Between a robot chassis's flat deck and its welded frame, a seal must keep dust and splashes (IP54) out of a long middle channel and the two side bays that open off it. From the deck's centre, the frame offers two flat flanges at y ±79 to ±130 over x ±324, 2 mm sheet edges across the ends at x ±322 to ±324 (they stop at y ±73, where each flange's bend of 6 mm outer radius begins), bay walls 2 mm thick at x ±142 to ±144 reaching out to y ±244.5, and a 16 mm wide ledge along each bay's outer side, ending at y ±244.5. Sixteen round spacers, 8 mm outside and 4 mm high, stand at y ±117 with x ±55, ±170, ±275 and ±303; they carry the load, fix the gap at 4 mm and must stay in place while the deck is lowered; 200 seals are needed a year.

Since the spacers fix the gap at 4 mm, the seal only has to fill it. Foam 6 mm thick is squeezed by a third, which takes up the unevenness of a welded frame.

A single frame, 656 × 484 mm with three windows, has no joints to leak. Over the thin sheet edges the strips are 10 mm wide and centred, so that each wall can be 4 mm out of place and still press into foam. On the flanges the strip widens to 44 mm, because it also has to surround the spacers.

At the frame's four end corners foam alone can't close the gap. Between the end edge at y ±73 and the flat flange at ±79 the bend falls away by up to 6 mm, and foam squeezed by 2 mm can't follow it: on the bare bend a hole about 1.5 mm wide and 4 mm high stays open. So I ask the frame's designer to have each of these notches, 6 mm wide and up to 6 mm deep, filled with weld over the end sheet's 2 mm thickness and dressed flush with the flange before the frame is painted. The seal's end strips then run straight across on an unbroken edge; without that weld the corners leak.

The seal's holes are 7.7 mm, so the foam grips the 8 mm spacers; it is glued to the deck's underside, and so carries them with the deck. The flat outline suits a knife die, which is cheap enough for 200 a year.

The model, in build123d:

```python
"""Deck gasket."""

from functools import cache
from build123d import *

RAIL_Y = 117
RAIL_L = 593
RAIL_SCREW_X = (-275, -170, -55, 55, 170, 275)
CAP_SCREW = 6
CAP_X = RAIL_L / 2 + 0.5
GASKET_T = 6
SEAL_W = 10
SEAL_HOLE = 7.7
TUB_T = 2
TUB_X = 144
TUB_Y = 244.5
SPINE_Y = 76
FRAME_END = 324
BEARER_Y = 130
BOTH = (1, -1)


def grid(width, height, x=0, y=0):
    return [(x + a * width / 2, y + b * height / 2) for a in BOTH for b in BOTH]


def pair(at, dx, dy=0):
    return [(at[0] + s * dx / 2, at[1] + s * dy / 2) for s in BOTH]


CAP_SCREW_X = CAP_X + CAP_SCREW
RAIL_SCREWS = [(x, s * RAIL_Y) for s in BOTH for x in RAIL_SCREW_X]
CAP_SCREWS = grid(2 * CAP_SCREW_X, 2 * RAIL_Y)


@cache
def make_deck_gasket():
    """Runs round the spine and both side bays; its holes keep the spacers."""
    end, wall = FRAME_END - TUB_T / 2, TUB_X - TUB_T / 2
    inner, outer, side = SPINE_Y + 6, BEARER_Y - 4, TUB_Y - 2.5
    with BuildPart() as gasket:
        with BuildSketch():
            Rectangle(2 * end + SEAL_W, 2 * outer)
            Rectangle(2 * wall + SEAL_W, 2 * side)
            Rectangle(2 * end - SEAL_W, 2 * inner, mode=Mode.SUBTRACT)
            with Locations(*pair((0, 0), 0, outer + side - SEAL_W)):
                Rectangle(2 * wall - SEAL_W, side - SEAL_W - outer, mode=Mode.SUBTRACT)
            with Locations(*RAIL_SCREWS, *CAP_SCREWS):
                Circle(SEAL_HOLE / 2, mode=Mode.SUBTRACT)
        extrude(amount=GASKET_T)
    return gasket.part


result = make_deck_gasket()
```
